When a flail head floats over the ground, it slides on one sole at each side. The flail tips sweep a circle of 128 mm radius about the rotor's axis and should clear level ground by about 20 mm. Each sole is carried by an upright steel plate, 4 mm thick, whose faces lie 358 and 362 mm from the machine's middle; the plate's lower edge can be cut to suit. The head weighs about 80 kg, and on uneven ground one side may carry all of it, 785 N. It is pushed forward over stones and ruts, pulled back when the machine reverses, and tilts several degrees either way as it follows the ground. Make 600 a year.

Sliding both ways calls for a sole that rises at both ends. I use 35 × 5 mm flat bar in S355, rolled at heel and toe and welded to the plate's edge.

The sole lies 147 mm below the rotor's axis, 19 mm under the flails' circle. Its flat part is 88 mm long. The heel rises on a 110 mm radius through 42°. The toe rises on 140 mm through 46° and runs on straight for 76 mm, to 97 mm above the ground, so it climbs stones instead of digging in. The large radii also keep a rounded part on the ground when the head tilts.

The bar reaches 27 mm outward beyond the plate. If 785 N acts at that edge over the flat part, the bar sees 785 × 27 / (88 × 5² / 6) = 58 MPa. The thickness leaves something for wear.

The part in build123d (millimetres):

```python
"""Runner, as it lies on the machine's right: x forward and y up from the rotor's axis, z outward from the bar's inner edge, 354 mm from the machine's middle."""

from build123d import *

Z = Vector(0, 0, 1)
RUNNER_T = 5
RUNNER_W = 35
RUNNER_LOW = -147
RUNNER_FLAT = (-60, 28)
RUNNER_HEEL = (110, 42)
RUNNER_TOE = (140, 46)
RUNNER_NOSE = 76


def runner_line(lift):
    """The runner's curve, so far above its sole: heel arc, flat, toe arc, nose."""
    (heel_r, heel_a), (toe_r, toe_a) = RUNNER_HEEL, RUNNER_TOE
    heel = lambda a: Vector(RUNNER_FLAT[0], RUNNER_LOW + heel_r) + Vector(0, lift - heel_r).rotate(Axis.Z, -a)
    toe = lambda a: Vector(RUNNER_FLAT[1], RUNNER_LOW + toe_r) + Vector(0, lift - toe_r).rotate(Axis.Z, a)
    return [Edge.make_three_point_arc(heel(heel_a), heel(heel_a / 2), heel(0)), Edge.make_line(heel(0), toe(0)),
            Edge.make_three_point_arc(toe(0), toe(toe_a / 2), toe(toe_a)), Edge.make_line(toe(toe_a), toe(toe_a) + Vector(RUNNER_NOSE, 0).rotate(Axis.Z, toe_a))]


sole, top = runner_line(0), runner_line(RUNNER_T)
with BuildPart() as runner:
    extrude(Face(Wire([*sole, Edge.make_line(sole[-1] @ 1, top[-1] @ 1), *top, Edge.make_line(top[0] @ 0, sole[0] @ 0)])), RUNNER_W, dir=Z)

result = runner.part
```
